Under the left margin of a desktop plotter's bed, a removable cover carries and encloses the controller, whose motor drivers need cooling air. Take as datum the point below the bed's centre in the plane of its fixings, which is 12 mm above the desk and 23 mm below the bed sheet: the cover hangs from two M3 posts of 5.4 mm diameter at (-59, 126) and (-75, -126), and from two 3.5 mm tapping screws at (-138, ±126) in a bed lip that fills x = -150 to -127. The board, 84 x 108 mm, stands on four M3 standoffs at x = -122 and -68, y = 8.5 and 107.5; feet on the lip limit the length to y = ±150, and 2,000 covers are needed a year.

The cover bears only a light board, so 1 mm 5052-H32 is enough, laser cut and bent. The cover is 100 x 290 mm overall, and its floor runs under the bed's lip at the left. That side needs no wall, because the bed closes it. Three walls rise on the other sides to 21 mm above the fixing plane, 2 mm short of the bed sheet. The end walls start at x = -124, 3 mm clear of the lip.

The holes over the posts are 3.6 mm, which leaves the sheet a 0.9 mm wide ring to bear on. Those under the lip are 4.8 mm, to take up the errors of the bed's bends. Four 4.2 mm holes take pressed standoffs for the board. Eighteen slots of 36 x 3 mm, half of them below the board, let air in from the 11 mm gap over the desk.

CAD program (CadQuery, mm):

```python
"""Long cover. The origin lies on its underside, below the middle of the bed and 1 mm below the plane of the fixings."""

import cadquery as cq

CORNER_R = 2  # on the floor's two free corners, at the left
FOOT_X = 138
STANDOFF_D = 4.2
COVER_X0, COVER_X1, COVER_L, COVER_T, COVER_R, COVER_WALL = -150, -50, 290, 1, 1, 22
COVER_END_X = -124
COVER_POST_HOLE, COVER_LIP_HOLE = 3.6, 4.8  # close over the standoffs, on which the sheet bears 0.9 wide; roomy under the lip, two bends away
COVER_POSTS = [(-59, 126), (-75, -126)]  # flush standoffs in the bed
COVER_SCREWS = [(-FOOT_X, y) for y in (-126, 126)]
VENT_X, VENT_Y, VENT_PITCH, VENT_COUNT, VENT = -95, 58, 10, 9, (36, 3)
BOARD_X = -105.5
BOARD_Y = 58
BOARD_HOLES = [(x, y) for x in (-16.5, 37.5) for y in (-49.5, 49.5)]


def folded(workplane, start, end, height, thickness, radius):
    """The section of a sheet that runs flat from start and is bent up at end."""
    bend = radius + thickness
    return (
        workplane.moveTo(start, 0)
        .lineTo(end - bend, 0)
        .tangentArcPoint((end, bend), relative=False)
        .lineTo(end, height)
        .lineTo(end - thickness, height)
        .lineTo(end - thickness, bend)
        .tangentArcPoint((end - bend, thickness), relative=False)
        .lineTo(start, thickness)
        .close()
    )


BOARD_POSTS = [(BOARD_X + x, BOARD_Y + y) for x, y in BOARD_HOLES]

flat_x1, flat_l = COVER_X1 - COVER_R - COVER_T, COVER_L - 2 * (COVER_R + COVER_T)

side = folded(
    cq.Workplane("XZ"), COVER_X0, COVER_X1, COVER_WALL, COVER_T, COVER_R
).extrude(flat_l / 2 - COVER_T, both=True)
end = folded(
    cq.Workplane("YZ", origin=(COVER_END_X, 0, 0)), 0, COVER_L / 2, COVER_WALL, COVER_T, COVER_R
).extrude(flat_x1 - COVER_T - COVER_END_X)

cover = (
    cq.Workplane("XY", origin=(COVER_X0, 0, 0))
    .box(flat_x1 - COVER_X0, flat_l, COVER_T, centered=(False, True, False))
    .union(side)
    .union(end)
    .union(end.mirror("XZ"))
    .edges("|Z")
    .edges("<X")
    .fillet(CORNER_R)
)

for points, diameter in (
    (COVER_POSTS, COVER_POST_HOLE),
    (COVER_SCREWS, COVER_LIP_HOLE),
    (BOARD_POSTS, STANDOFF_D),
):
    cover = cover.cut(cq.Workplane("XY").pushPoints(points).circle(diameter / 2).extrude(COVER_T))

for y in (VENT_Y, -VENT_Y):
    cover = cover.cut(
        cq.Workplane("XY", origin=(VENT_X, y, 0))
        .rarray(1, VENT_PITCH, 1, VENT_COUNT)
        .slot2D(*VENT)
        .extrude(COVER_T)
    )

result = cover
```
